In a small winch servo, the first wheel takes the motor's drive at up to 12,200 rpm and passes 0.04 N m at stall to a brass pinion on the same 2 mm pin. It needs 50 teeth in module 0.3, to mesh with a 10-tooth brass pinion of profile shift +0.4 at 9.04 mm. Heights count from the thrust face on which the gear pair runs, a boss 4.2 mm across that stands 0.9 mm above the deck. The motor pinion spans -0.9 to 1.8. The brass pinion's shoulder is at 1.55; below it its 12 teeth, module 0.3 and shift +0.4, are turned down to 3.75 mm and end at 0.05. Another wheel passes at 1.9, and nothing may reach beyond 7.8 mm from the pin. The gearbox is greased and may be damp. 10,000 a year.

Speed is high and load is low here: 8 mN m on a 1.5 mm radius is 5.3 N at the teeth. Moulded acetal suits that, runs quietly on brass, and hardly swells in damp, as nylon would.

The web is 1.4 mm thick, but the rim is 2.2 mm, because it reaches down round the thrust boss, which stands in a dish 11.4 mm across. With teeth only as wide as the web, their stress would be 57% higher. The web also ends 0.1 mm short of the pinion's end, so brass runs on the thrust face, not plastic.

A slotted bore fits the turned-down teeth with 0.04 mm of press on the diameter. Twelve flanks carry 0.04 N m at about 8 MPa, so the drive does not depend on friction. A profile shift of -0.4 balances the motor pinion's.

The part in CadQuery (millimetres):

```python
"""Gear wheel 1. Its origin lies on the pin's axis in the rim's underside, 0.65 below the thrust face."""

import math
import cadquery as cq


class Gear:
    def __init__(self, module, teeth, shift, thinning=0.02):
        self.module = module
        self.teeth = teeth
        self.shift = shift
        self.thinning = thinning


PRESSURE_ANGLE = 20
WHEEL_1 = Gear(0.3, 50, -0.4, 0.04)
PINION_1 = Gear(0.3, 12, 0.4)


def tip_d(gear):
    return gear.module * (gear.teeth + 2 + 2 * gear.shift)


LEAD_IN = 0.3
KEYED_PRESS = 0.04
STUBS_1_D, STUBS_1_BORE = 3.75, 3.3
WHEEL_1_T = 2.2
WHEEL_1_WEB, WHEEL_1_DISH_D = 1.4, 11.4  # its rim reaches down round the deck's thrust face


def involute(a):
    return math.tan(a) - a


def flank_point(gear, r, tooth, side, grow=0.0):
    """Where a tooth's flank crosses the radius r; tooth 0 lies on +x, and grow makes it thicker on each side."""
    pitch_r, angle = gear.module * gear.teeth / 2, math.radians(PRESSURE_ANGLE)
    half = (math.pi / 2 + 2 * gear.shift * math.tan(angle)) / gear.teeth + (grow - gear.thinning / 2) / pitch_r
    half += involute(angle) - involute(math.acos(min(pitch_r * math.cos(angle) / r, 1)))
    turn = 2 * math.pi * tooth / gear.teeth + side * half
    return r * math.cos(turn), r * math.sin(turn)


def slot_corners(pinion, d, bore, press):
    """The slotted bore of a wheel, tight on the stubs of its pinion."""
    inner_r, outer_r = bore / 2, (d - press) / 2
    return [flank_point(pinion, r, tooth, side, -press / 4) for tooth in range(pinion.teeth)
            for r, side in ((inner_r, -1), (outer_r, -1), (outer_r, 1), (inner_r, 1))]


def gear_outline(gear):
    """Involute teeth, one of them on +x."""
    tip_r = tip_d(gear) / 2
    root_r = tip_r - 2.25 * gear.module
    start_r = max(root_r, gear.module * gear.teeth / 2 * math.cos(math.radians(PRESSURE_ANGLE)))
    radii = [start_r + (tip_r - start_r) * part for part in (0, 0.1, 0.3, 0.6, 1)]

    def on_flank(r, tooth, side):
        return flank_point(gear, r, tooth, side)

    def on_circle(r, tooth):
        turn = 2 * math.pi * tooth / gear.teeth
        return r * math.cos(turn), r * math.sin(turn)

    outline = cq.Workplane("XY").moveTo(*on_flank(start_r, 0, -1))
    for tooth in range(gear.teeth):
        outline = (
            outline
            .spline([on_flank(r, tooth, -1) for r in radii[1:]], includeCurrent=True)
            .threePointArc(on_circle(tip_r, tooth), on_flank(tip_r, tooth, 1))
            .spline([on_flank(r, tooth, 1) for r in radii[-2::-1]], includeCurrent=True)
        )
        if root_r < start_r:
            outline = outline.lineTo(*on_flank(root_r, tooth, 1))
        outline = outline.threePointArc(on_circle(root_r, tooth + 0.5), on_flank(root_r, tooth + 1, -1))
        if root_r < start_r:
            outline = outline.lineTo(*on_flank(start_r, tooth + 1, -1))
    return outline.close()


slotted_bore = (
    cq.Workplane("XY")
    .polyline(slot_corners(PINION_1, STUBS_1_D, STUBS_1_BORE, KEYED_PRESS))
    .close()
    .extrude(WHEEL_1_T)
)
dish = cq.Solid.makeCone(WHEEL_1_DISH_D / 2 + 0.2, WHEEL_1_DISH_D / 2, WHEEL_1_T - WHEEL_1_WEB)
lead_in = cq.Solid.makeCone(
    STUBS_1_BORE / 2, STUBS_1_BORE / 2 + LEAD_IN, LEAD_IN, pnt=cq.Vector(0, 0, WHEEL_1_T - LEAD_IN)
)

result = (
    gear_outline(WHEEL_1)
    .extrude(WHEEL_1_T)
    .cut(slotted_bore)
    .cut(cq.Workplane(obj=dish))
    .cut(cq.Workplane(obj=lead_in))
)
```
